- Needed: 150 a year, to hold the thrust bearings of a vertical lead screw inside a moving column.
- Datum: top of the foot plate on which it stands, at the screw's axis.
- Foot plate: 40 mm bore; screws come up through it at x ±17, y ±25 (M5).
- Bearings: two, 10 x 26 x 8 mm, from z 29 to 45. A retainer above must clamp their outer rings.
- Below them turns a 20 mm lock collar, z 21 to 29, with its set screw at z 24.7. Under it is a 30 mm coupling up to z 20, with its set screw at z 14.5. Both screws are reached from -x.
- Thrust: up to 1,200 N, either way.
- The column's channel leaves y ±35 and x up to 45.
- At the end of travel a fixed carriage comes down to z 23. Above that, keep within its groove's width: y ±24, x from -29.5.

The carriage decides the outline. The base may be wide, so it is 64 mm across and 15 mm high, with room for the four M5 threads. Above it the body narrows to 44 mm and slips into the carriage's groove with 2 mm on each side.

I mill it from 6061-T6: the bearings' seat from above, the spigot and coupling room from below. The seat is 15.7 mm deep for 16 mm of bearings. They stand 0.3 mm proud, so the retainer presses on the outer rings and not on the housing.

Inside, the bore steps from 33 mm round the coupling to 22 mm round the collar, which leaves a shoulder under the 26 mm seat. A 5 mm hole leads to the coupling's screw. The hole to the collar's screw is threaded M5, so that a plug can close it. The spigot is 0.03 mm smaller than its bore.

CAD program (CadQuery, mm):

```python
"""Bearing housing."""

import cadquery as cq

PITCH = {3: 0.5, 4: 0.7, 5: 0.8, 6: 1.0, 8: 1.25}
LEAD_IN = 0.4

FOOT_T = 28
COUPLING_L = 32
COUPLING_Z = 16
COUPLING_SCREW = 5.5
THRUST_BEARING, THRUST_Z = (10, 26, 8), 57  # 7000
BIG_COLLAR = (10, 20, 8, 13, 4)
COLLAR_NOSE = 0.6
HOUSING_X, HOUSING_BASE, HOUSING_BODY = 48, (64, 15), (44, 44.7)
SPIGOT_D, SPIGOT_PLAY, SPIGOT_H, CAVITY_D, CAVITY_TOP, THROAT_D = 40, 0.03, 3, 33, 21, 22
HOUSING_SCREWS = (34, 50, 2, 2)
RETAINER_SCREWS = (37, 33, 2, 2)
SEAT_DEPTH = HOUSING_BODY[1] + FOOT_T - THRUST_Z
FOOT_TAP, FOOT_TAP_DEPTH = 5, HOUSING_BASE[1] - 4
TOP_TAP, TOP_TAP_DEPTH = 4, 10
ACCESS_D, ACCESS_Z = 5, COUPLING_Z + COUPLING_L - COUPLING_SCREW - FOOT_T
PLUG_TAP, PLUG_Z = 5, THRUST_Z - (BIG_COLLAR[2] + COLLAR_NOSE) / 2 - FOOT_T

foot = cq.Workplane("XY")
spigot_end = cq.Workplane("XY", origin=(0, 0, -SPIGOT_H))
top = cq.Workplane("XY", origin=(0, 0, HOUSING_BODY[1]))
side = cq.Workplane("YZ", origin=(-HOUSING_X / 2, 0, 0))


def block(width, height):
    return (
        cq.Workplane("XY")
        .box(HOUSING_X, width, height, centered=(True, True, False))
        .edges("|Z")
        .fillet(2)
    )


spigot = spigot_end.circle((SPIGOT_D - SPIGOT_PLAY) / 2).extrude(SPIGOT_H).faces("<Z").edges().chamfer(LEAD_IN)

housing = block(*HOUSING_BASE).union(block(*HOUSING_BODY)).union(spigot)

# cavity, throat and bearing seat
housing = (
    housing.copyWorkplane(spigot_end)
    .circle(CAVITY_D / 2)
    .cutBlind(SPIGOT_H + CAVITY_TOP)
    .copyWorkplane(top)
    .circle(THROAT_D / 2)
    .cutBlind(-HOUSING_BODY[1])
    .copyWorkplane(top)
    .circle(THRUST_BEARING[1] / 2)
    .cutBlind(-SEAT_DEPTH)
    .faces(">Z")
    .edges(cq.selectors.RadiusNthSelector(-1))
    .chamfer(LEAD_IN)
)

# tapped holes in the foot and the top, each with its deeper tap drill
housing = (
    housing.copyWorkplane(foot)
    .rarray(*HOUSING_SCREWS)
    .circle(FOOT_TAP / 2)
    .cutBlind(FOOT_TAP_DEPTH)
    .copyWorkplane(foot)
    .rarray(*HOUSING_SCREWS)
    .circle((FOOT_TAP - PITCH[FOOT_TAP]) / 2)
    .cutBlind(FOOT_TAP_DEPTH + 2 * PITCH[FOOT_TAP])
    .copyWorkplane(top)
    .rarray(*RETAINER_SCREWS)
    .circle(TOP_TAP / 2)
    .cutBlind(-TOP_TAP_DEPTH)
    .copyWorkplane(top)
    .rarray(*RETAINER_SCREWS)
    .circle((TOP_TAP - PITCH[TOP_TAP]) / 2)
    .cutBlind(-(TOP_TAP_DEPTH + 2 * PITCH[TOP_TAP]))
)

# coupling screw access and plug hole, from the side
housing = (
    housing.copyWorkplane(side)
    .pushPoints([(0, ACCESS_Z)])
    .circle(ACCESS_D / 2)
    .cutBlind((HOUSING_X - CAVITY_D) / 2 + 1)
    .copyWorkplane(side)
    .pushPoints([(0, PLUG_Z)])
    .circle(PLUG_TAP / 2)
    .cutBlind((HOUSING_X - THROAT_D) / 2 + 1)
)

result = housing
```
